The shelf of a bar screen's rake lifts up to 800 kg of debris, with logs up to 225 mm thick, and six are needed a year. Measure from the tooth tips, which reach 25 mm below the bars' face. Twelve comb plates, 25 mm thick and 100 high, lie under the shelf, with M10 screws from below at 60 mm. Ten plates sit 300 mm apart about the middle, with screws at 0 and ±128 from each one's centre; the end plates are centred at ±1620, with screws at 0 and ±98. The comb's loaded face is bevelled at 30 degrees from 5 mm thick at the tips. A box beam's rounded corner supports the shelf at 135 mm. The rake passes between fixed pins 3526 mm apart. A jam can put 16.8 kN on the teeth. It works in gritty water.

The shelf is one flat bar of S355, 170 × 10 and 3480 mm long, which leaves 23 mm to the pins at each end. It starts 39 mm from the tips and ends at 209 mm, about 180 mm above the bars. A 225 mm log has its middle at 113 mm, so it can't roll over the edge.

The lower edge is bevelled at 30 degrees to 2.5 mm, in line with the comb's slope. The comb's own bevel ends 34.6 mm from the tips, so a notch 4.4 mm long and 2.5 mm deep stays between the two, but no edge stands above the slope. The bevel ends 3 mm before the screw holes. These 36 holes are tapped M10 in the full 10 mm, so no nuts stand up among the debris and worn comb plates come off from below.

The bar is welded to the beam's corner. Debris alone bends it by only a few MPa. A jam acts 110 mm from the weld: spread over two comb plates it gives 185 MPa, but on a single plate 370, just past yield. I accept that the shelf may bend locally there.

The part in build123d (millimetres):

```python
"""Rake shelf. Its edge carries on the bevel of the teeth.

y = 0 is that edge, 39 mm from the tooth tips. z = 0 is the loaded face; the comb plates lie against z = 10.
"""

import math
from build123d import *

BAR_PITCH = 20
RAKE_L = 3480
COMB_T = 25
BEVEL = 30
TOOTH_TIP = 5
COMB_BOLT_H = 60
COMB_BOLT_EDGE = 22
COMB_TEETH, END_COMB_TEETH, COMBS = 15, 12, 10
SHELF_W, SHELF_T, SHELF_FOOT = 170, 10, 39
SHELF_EDGE = TOOTH_TIP + SHELF_FOOT * math.tan(math.radians(BEVEL)) - COMB_T
CUT = Mode.SUBTRACT
SIDES = (1, -1)


def comb_bolt_xs(teeth):
    return [k * (teeth * BAR_PITCH / 2 - COMB_BOLT_EDGE) for k in (-1, 0, 1)]


COMB_XS = [(k - (COMBS - 1) / 2) * COMB_TEETH * BAR_PITCH for k in range(COMBS)]
END_COMB_XS = [s * (COMBS * COMB_TEETH + END_COMB_TEETH) * BAR_PITCH / 2 for s in SIDES]
COMB_BOLT_XS = [x + u for xs, teeth in ((COMB_XS, COMB_TEETH), (END_COMB_XS, END_COMB_TEETH)) for x in xs for u in comb_bolt_xs(teeth)]


def bevel_section(depth):
    """What the bevel takes off the loaded face, at z = 0."""
    with BuildSketch(Plane.YZ) as section:
        Polygon((0, 0), (depth / math.tan(math.radians(BEVEL)), 0), (0, depth), align=None)
    return section.sketch


with BuildPart() as shelf:
    with BuildSketch():
        Rectangle(RAKE_L, SHELF_W, align=(Align.CENTER, Align.MIN))
        with Locations(*[(x, COMB_BOLT_H - SHELF_FOOT) for x in COMB_BOLT_XS]):
            Circle(10 / 2, mode=CUT)
    extrude(amount=SHELF_T)
    extrude(bevel_section(SHELF_T - SHELF_EDGE), RAKE_L, both=True, mode=CUT)

result = shelf.part
```
